Rain and spray must not get under the canopy of a drone that is washed down and opened often for service. Design the seal.

It lies on a flat ledge of the hub's upper cover. The hub's plan has sixteen corners, measured from its centre: (±165, ±34), (±135, ±72), (±126, ±118) and (±44, ±165). The ledge runs from 5.5 to 17 mm inside that plan. A rib under the canopy, 1.2 mm wide, follows the same plan between 9.5 and 10.7 mm inside it, and stops 2 mm above the ledge once the canopy's bosses are down. Those bosses begin 16.1 mm inside the plan. At the middle of the nose, (0, -155), a 3.5 mm hole breaks through the rib's edge. The camera's 3 mm lead passes through it, with its underside 2 mm above the ledge, and lifts off with the canopy. The eight M3 canopy screws are light and bear on plastic seats, so the seal must close under little force. Temperatures run from -10 to 40 °C. Quantity: 1,500 a year.

Small screws and a thin plastic canopy can't press a solid rubber seal evenly over a metre of rim. Closed-cell foam yields easily and soaks up no water. At 3 mm thick it is squeezed to 2 mm under the rib, a third of its height, which also takes up some warp in the mouldings.

The ring is 7 mm wide, from 7 to 14 mm inside the hub's plan. The rib therefore lands near its middle, with at least 2.5 mm of foam on either side in case the canopy sits a little off. It stays on the ledge at both edges and passes outside all eight screw bosses, so the screw holes lie within the sealed line. Rain can reach the screws' heads from above, so their tightness is to be tested.

At the nose the camera's lead presses the foam to the same 2 mm as the rib, but the foam can't close the 0.25 mm gap between the lead and its hole. Left open, that gap lets water in. It must be filled with silicone, flush with the rib's edge, and left to cure before the canopy goes on. The filling then lifts off with the lead and the canopy.

The ring is cut in one piece on a steel-rule die, so there is no joint to leak. It is stuck to the ledge, where it stays when the canopy comes off.

CAD program (OpenSCAD, mm):

```openscad
// Canopy gasket.

$fn = 96;

HUB_APOTHEM = 165;
HUB_SHOULDER_X = 126;
HUB_WAIST = [135, 72];
HUB_SIDE_Y = 34;
GASKET_T = 3;
GASKET_INSETS = [7, 14];

// The hub's sixteen-sided plan, square to each arm, moved inward by inset.
module outline(inset) {
    nx = cos(60);
    ny = sin(60);
    quarter = [
        [HUB_APOTHEM, HUB_SIDE_Y],
        HUB_WAIST,
        [HUB_SHOULDER_X, (HUB_APOTHEM - nx * HUB_SHOULDER_X) / ny],
        [HUB_APOTHEM * (1 - ny) / nx, HUB_APOTHEM]
    ];
    half = concat(quarter, [for (i = [3:-1:0]) [-quarter[i][0], quarter[i][1]]]);

    offset(delta = -inset)
        polygon(concat(half, [for (p = half) -p]));
}

module gasket() {
    linear_extrude(height = GASKET_T)
        difference() {
            outline(GASKET_INSETS[0]);
            outline(GASKET_INSETS[1]);
        }
}

gasket();
```
